Under each end of a garden table's top, a bar joins the four boards and holds the heads of two legs. Datum: the boards' underside on the table's centreline.

- Boards 60 mm thick have their middles at x = ±96 and ±288 mm. Each has two pilot holes, 38 mm either side of its middle, for 6 x 70 mm wood screws that must go in 50 mm.
- The legs lie flat against the bar's outer side. An M8 bolt comes through each at x = ±160 mm, 25 mm below the boards, and ends 40 mm past the leg. It takes a 24 x 2 mm washer and a 6.8 mm nut.
- Knees pass on the inner side: nothing may stick out there by more than 5 mm, or hang more than 90 mm below the boards.
- The table's sides are at x = ±380 mm. The bar must bear 400 N there.
- Outdoors, in copper-treated wood. 2,000 a year.

I use treated spruce, 40 x 50 mm, bevel-cut from moulded stock and drilled on the router. At 40 mm thick the bar ends level with the bolts. Recesses 25 mm wide and 15 mm deep hold washer and nut, with 6 mm of thread to spare.

The eight screws sit in counterbores 30 mm deep. That leaves 20 mm of wood under each head, so a 70 mm screw enters the board by 50 mm.

The ends are cut at 45 degrees, from 710 mm long at the top to 610 mm below, which keeps them back from the table's sides. The outermost screws, at 326 mm, go in through these bevels. The deep counterbores still seat their heads in full wood.

The edge load acts 220 mm beyond a bolt: 88 N·m. Beside a counterbore the section modulus is about 10.7 cm³, so the stress is some 8 MPa, which spruce bears.

The part in CadQuery (millimetres):

```python
"""Batten. The origin is in the bar's middle, 25 mm below the boards' underside; Z points up and -Y to the inner side, where the knees pass."""

import math

import cadquery as cq

WIDTH = 760
GAP = 8
PLANK_W = (WIDTH - 3 * GAP) / 4
INNER_X, OUTER_X = (PLANK_W + GAP) / 2, 3 * (PLANK_W + GAP) / 2
FRAME_EASE = 3
BATTEN_L, BATTEN_W, BATTEN_H = 660, 40, 50  # length at half height
BATTEN_BEVEL = 45
PLANK_SCREW_D = 6
PLANK_CLEAR = 7
SINK_D, SINK_DEPTH = 14.3, 30  # counterbores, deep enough to seat the outermost screws in the bevels
PLANK_SCREWS = (-38, 38)  # from each plank's middle
BATTEN_SCREWS = [middle + x for middle in (-OUTER_X, -INNER_X, INNER_X, OUTER_X) for x in PLANK_SCREWS]
BOLT_X = 160
BOLT_HOLE = 9
RECESS_D, RECESS_DEPTH = 25, 15


def batten_blank():
    run = BATTEN_H / 2 * math.tan(math.radians(BATTEN_BEVEL))
    top, bottom = BATTEN_L / 2 + run, BATTEN_L / 2 - run
    return (
        cq.Workplane("XZ")
        .polyline([(-bottom, -BATTEN_H / 2), (bottom, -BATTEN_H / 2), (top, BATTEN_H / 2), (-top, BATTEN_H / 2)])
        .close()
        .extrude(BATTEN_W / 2, both=True)
        .edges("|X")
        .fillet(FRAME_EASE)
    )


screw_seats = cq.Plane(origin=(0, 0, SINK_DEPTH - BATTEN_H / 2), xDir=(1, 0, 0), normal=(0, 0, -1))

batten = (
    batten_blank()
    .copyWorkplane(cq.Workplane(screw_seats))
    .pushPoints([(x, 0) for x in BATTEN_SCREWS])
    .circle(SINK_D / 2)
    .cutBlind(SINK_DEPTH)
    .copyWorkplane(cq.Workplane(screw_seats))
    .pushPoints([(x, 0) for x in BATTEN_SCREWS])
    .cskHole(PLANK_CLEAR, 2 * PLANK_SCREW_D, 90)
    .copyWorkplane(cq.Workplane("XZ", origin=(0, -BATTEN_W / 2, 0)))
    .pushPoints([(-BOLT_X, 0), (BOLT_X, 0)])
    .cboreHole(BOLT_HOLE, RECESS_D, RECESS_DEPTH)
)

result = batten
```
